- Needed: 250 a year, one for each survey drone.
- Carries the heat of a 4 W radio module out through the plastic hull, and closes the opening behind which the radio sits.
- Datum: the centre of a flat recess in the hull's underside, which leans 30° to the ground.
- The recess is 53 × 53 mm. In its middle is an opening of 46 × 42 mm; the part is bonded to the land round it.
- The radio, 44 × 40 mm, sticks to the part's inner face through that opening, with its 44 mm side across the hull.
- The air below comes from the rotors. Room outward from the recess's floor: 10 mm.
- Rain, dust and grit from landings.
- Every gram counts.

Four watts is little heat, but nylon hardly conducts it, so metal must reach from the radio to the moving air. The inner face is flat for the radio; the outer face has fins.

The plate is 51 × 47 mm, which covers the opening and leaves a bonding land 2.5 mm wide all round. It is 1.2 mm thick, to save mass.

Nine fins, 1 mm thick and 5 mm high, stand 5.25 mm apart, wide enough for grit and water to fall out. Fins and plate give about 66 cm² to the air. At 30 W/m²K in the rotors' wash, 4 W then warms the part by about 20 K.

On the ground the part alone is not enough. With the radio on and the rotors at rest, still air takes about 8 W/m²K, radiation included, and 4 W would in time warm the part by 4 / (8 × 0.0066) = 76 K: too hot to touch, and too hot for the radio. Taller fins in the 10 mm of room don't mend that. So the designer of the flight board, which switches the radio's supply, is asked to make it hold the radio to 1 W on average whenever the rotors stand still, which keeps the rise to about 19 K.

The section is the same along its whole length, so it is sawn from finned 6063 profile and needs no milling. It is anodised black against weather. Overall it is 6.2 mm deep, inside the room given.

The model, in CadQuery:

```python
"""Heat spreader."""

import cadquery as cq

SINK_SIZE = (51, 47)
SINK_T = 1.2
SINK_FIN_T = 1
SINK_FIN_H = 5
SINK_FINS = 9

pitch = (SINK_SIZE[0] - SINK_FIN_T) / (SINK_FINS - 1)

# The radio lies on the plane z = 0, and the fins hang under it.
spreader = (
    cq.Workplane("XY")
    .rect(*SINK_SIZE)
    .extrude(-SINK_T)
    .faces("<Z")
    .workplane()
    .rarray(pitch, 1, SINK_FINS, 1)
    .rect(SINK_FIN_T, SINK_SIZE[1])
    .extrude(SINK_FIN_H)
)

result = spreader
```
